Inside a tyre gauge's bleed valve, a pin carries the seal and joins it to the button. Distances are from the stem's axis, positive towards the button. The fixed housing has a 90 degree conical seat, 3.2 mm wide at 0.2 mm, and a 2.1 mm guide hole, through which the released air must also pass. The seal is a 1x1 O-ring, seated with its centre at 0.3 mm. The side hole in the stem is at least 3.8 mm wide and ends at -2.7 mm. The button's underside is at 9.6 mm at rest and has a blind hole, 1.7 mm by 2.8 mm deep. A spring pulls the pin outwards with 3 N at rest and 6.5 N when pressed in by 1.3 mm. Air at up to 125 psi presses the seal shut, and the pin must carry it off its seat all the same. Quantity: 200,000 a year.

The O-ring has to be pulled shut and also pushed open, so it sits in a groove between two shoulders. On the inner side is a head, 2.9 mm wide and 0.7 mm thick, which draws it into the cone. On the outer side the 1.8 mm shaft's own shoulder pushes it off; without that, the air could hold the ring on its seat while the pin slid through.

The groove is 1.1 mm long and 1.1 mm in diameter, so the ring is slightly stretched and has 0.1 mm of end play. The neck carries 3 N on 0.95 mm², about 3 MPa. Fully pressed, the head reaches -2.2 mm and clears the hole's floor by 0.5 mm.

The shaft leaves 0.15 mm all round in the guide for air. The pin is 13.3 mm long, cold headed in C260 brass, and its groove is turned afterwards. The last 2.8 mm is knurled to grip in the button.

The part in CadQuery (millimetres):

```python
"""Bleed pin."""

from math import radians, sin
import cadquery as cq

CORD = 1
SQUEEZE = 0.15
HOUSING_TO = 8.3
STROKE = 1.3
SEAT_AT = 0.2
SEAT_D = 3.2
PIN_D, PIN_HEAD_D, PIN_HEAD_H, PIN_GRIP = 1.8, 2.9, 0.7, 2.8
GROOVE_D, GROOVE_L = 1.1, 1.1  # the groove's shoulder carries the O-ring off its seat against the pressure
BLEED_RING = 1
BUTTON_AT = HOUSING_TO + STROKE
PIN_AT = SEAT_AT + (SEAT_D - BLEED_RING - CORD) / 2 - (CORD / 2 - SQUEEZE) / sin(radians(45)) - CORD / 2  # the O-ring lies in the seat's cone

result = (
    cq.Workplane("XY", origin=(0, 0, PIN_AT - PIN_HEAD_H))
    .circle(PIN_HEAD_D / 2)
    .extrude(PIN_HEAD_H)
    .faces(">Z")
    .workplane()
    .circle(GROOVE_D / 2)
    .extrude(GROOVE_L)
    .faces(">Z")
    .workplane()
    .circle(PIN_D / 2)
    .extrude(BUTTON_AT + PIN_GRIP - PIN_AT - GROOVE_L)
)
```
